In a drone's gimbal this link hangs from the pan motor and carries the roll motor, with 130 g of camera balanced about the datum where the axes cross; landing shocks reach 50 m/s², and 5,000 are needed a year. The pan motor's face is at z 32 with M1.6 threads at x ±5.5, the roll motor's at x -39 with threads at z ±5.5, and both have a 3.5 mm bore for fine leads. The camera sweeps to about 29 mm from the datum; the nose's skin, 34.5 to 36 mm up, has an arc-shaped hole of 14 mm radius behind the motor, whose ends must limit pan to ±27°; and a yoke, 16 mm high with its back at x -30 to -27.6, must stop at ±45° of roll.

The arm must be stiff and hold its shape beside warm motors, so it is PPS with 40 % glass, injection moulded. It is a bent strip, 16 mm wide and 2.4 mm thick at its parting.

The shock gives 0.13 kg × 50 m/s² × 40 mm = 260 N mm. Beside the roll motor's bore, 12.5 x 2.2 mm are left (10 mm³), so that is 26 MPa, low for this material.

- The upper leg's underside lies at z 29.6, just outside the camera's sweep, so its screws are countersunk.
- A lug 9.5 to 12.5 mm behind the pan axis rises to z 36.5, through the skin, and meets the ends of the arc.
- A bar above the yoke's back starts at z 19.3. A 16 mm strip rolled by 45° reaches 8 / cos 45° + 8 = 19.3 mm there.
- A 2.8 mm slot leads from the pan bore to the edge, so the leads leave sideways, away from the camera.

The screw holes are drilled after moulding.

The part in OpenSCAD (millimetres):

```openscad
// Pan arm.

$fn = 96;

DRAFT = 1;
SERVO_H = 9;
SERVO_SCREW = 5.5;
SERVO_BORE = 3.5;
SERVO_CLEAR = 1.8;
SERVO_SINK = 3.2;
PAN_Z = 32;
LINK_T = 2.4;
LINK_W = 16;
LINK_DRAFT = 0.6;
ROLL_X = -39;
PAN_ARM_KNEES = [[-10, 30.8], [-32.2, 23], [-40.2, 14.5]];
LEAD_SLOT = 2.8;
ROLL_REACH = 45;
PAN_STOP = [9.5, 12.5, 4.5];

YOKE_X = ROLL_X + SERVO_H;
SERVO_HOLES = [[-SERVO_SCREW, SERVO_CLEAR], [0, SERVO_BORE], [SERVO_SCREW, SERVO_CLEAR]];

eps = 0.01;
ARC_STEPS = $fn / 4;

function unit(v) = v / norm(v);
function spot(p) = [p.x, p.y];
function reverse(v) = [for (k = [len(v) - 1 : -1 : 0]) v[k]];

// The points that round a corner p between its neighbours.
function corner(before, p, after, r) =
    r == 0 ? [p] :
    let (a = unit(before - p), b = unit(after - p),
         half = acos(a * b) / 2,
         centre = p + unit(a + b) * r / sin(half),
         from = p + a * r / tan(half) - centre,
         start = atan2(from.y, from.x),
         sweep = sign(cross(-a, b)) * (180 - 2 * half))
    [for (i = [0 : ARC_STEPS])
        let (angle = start + sweep * i / ARC_STEPS)
        centre + r * [cos(angle), sin(angle)]];

// A counterclockwise outline through corners [a, b, radius].
function outline(points) =
    let (n = len(points))
    [for (k = [0 : n - 1])
        each corner(spot(points[(k + n - 1) % n]), spot(points[k]),
                    spot(points[(k + 1) % n]), points[k][2])];

function oblong(a0, a1, b0, b1, r, grow = 0) = outline([
    [a0 - grow, b0 - grow, r + grow],
    [a1 + grow, b0 - grow, r + grow],
    [a1 + grow, b1 + grow, r + grow],
    [a0 - grow, b1 + grow, r + grow]
]);

// A line of corners moved to its left by d.
function beside(line, d) =
    let (last = len(line) - 1)
    [for (k = [0 : last])
        let (p = spot(line[k]),
             a = unit(k > 0 ? p - spot(line[k - 1]) : spot(line[1]) - p),
             b = unit(k < last ? spot(line[k + 1]) - p : p - spot(line[k - 1])),
             along = (a + b) / (1 + a * b),
             q = p + d * [-along.y, along.x],
             r = line[k][2])
        [q.x, q.y, r > 0 ? r - sign(cross(a, b)) * d : 0]];

// A strip t thick along a line of corners [a, b, radius].
function band(line, t) = outline(concat(beside(line, -t / 2), reverse(beside(line, t / 2))));

// A solid through three outlines with equal numbers of points, at -half, 0 and half.
module loft(sections, half) {
    n = len(sections[0]);
    polyhedron(
        points = [for (s = [0 : 2]) for (p = sections[s]) [p.x, p.y, (s - 1) * half]],
        faces = concat(
            [[for (i = [0 : n - 1]) i]],
            [[for (i = [n - 1 : -1 : 0]) 2 * n + i]],
            [for (s = [0 : 1]) for (i = [0 : n - 1])
                let (j = (i + 1) % n)
                [s * n + i, (s + 1) * n + i, (s + 1) * n + j, s * n + j]]
        ),
        convexity = 6
    );
}

// A band that stands both ways from its parting, and thins with its draft.
module crowned(line, t, half, draft) {
    edge = band(line, t - 2 * half * tan(draft));
    loft([edge, band(line, t), edge], half);
}

// A strip as wide as the gimbal's links, round about the origin at its +x end.
module rounded_end(reach) {
    polygon(oblong(-reach, LINK_W / 2, -LINK_W / 2 - 0.01, LINK_W / 2 + 0.01, LINK_W / 2 - 0.5));
}

// Stands both ways from a link's parting.
module stop_lug(a0, a1, b0, b1, r, width) {
    edge = oblong(a0, a1, b0, b1, r, -width / 2 * tan(LINK_DRAFT));
    loft([edge, oblong(a0, a1, b0, b1, r), edge], width / 2);
}

module pan_arm_moulding() {
    line = [
        [LINK_W / 2 + 1, PAN_ARM_KNEES[0].y, 0],
        for (knee = PAN_ARM_KNEES) [knee.x, knee.y, 6],
        [PAN_ARM_KNEES[2].x, -LINK_W / 2 - 1, 0]
    ];
    low = LINK_W / 2 * (1 / cos(ROLL_REACH) + tan(ROLL_REACH));  // the yoke's edge meets this bar at both ends of its roll
    wide = LEAD_SLOT / 2 + LINK_W / 2 * tan(DRAFT);  // the leads lie in this slot, where the camera can't pinch them

    difference() {
        union() {
            intersection() {
                rotate([90, 0, 0])
                    crowned(line, LINK_T, LINK_W / 2, LINK_DRAFT);
                translate([0, 0, -20])
                    linear_extrude(60)
                        rounded_end(70);
                rotate([0, 90, 0])
                    translate([0, 0, -60])
                        linear_extrude(80)
                            rounded_end(70);
            }
            rotate([90, 0, 0]) {
                stop_lug(-PAN_STOP[1], -PAN_STOP[0], PAN_Z - 2, PAN_Z + PAN_STOP[2], 0.5, LINK_T);
                stop_lug(YOKE_X, YOKE_X + LINK_T, low, PAN_ARM_KNEES[1].y + 1, 0.5, LINK_W);
            }
        }
        translate([0, 0, PAN_Z - 4])
            linear_extrude(5)
                polygon(outline([
                    [-LEAD_SLOT / 2, 0.5, 0.5],
                    [LEAD_SLOT / 2, 0.5, 0.5],
                    [wide, LINK_W / 2 + 0.5, 0],
                    [-wide, LINK_W / 2 + 0.5, 0]
                ]));
    }
}

module pan_arm() {
    difference() {
        pan_arm_moulding();
        for (hole = SERVO_HOLES) {
            translate([hole[0], 0, PAN_Z - 4])
                cylinder(h = 5, d = hole[1]);
            translate([ROLL_X - 4, 0, hole[0]])
                rotate([0, 90, 0])
                    cylinder(h = 5, d = hole[1]);
        }
        // the camera swings past these heads
        for (a = [-SERVO_SCREW, SERVO_SCREW])
            translate([a, 0, PAN_Z - LINK_T - eps])
                cylinder(h = SERVO_SINK / 2 + eps, r1 = SERVO_SINK / 2 + eps, r2 = 0);
    }
}

pan_arm();
```
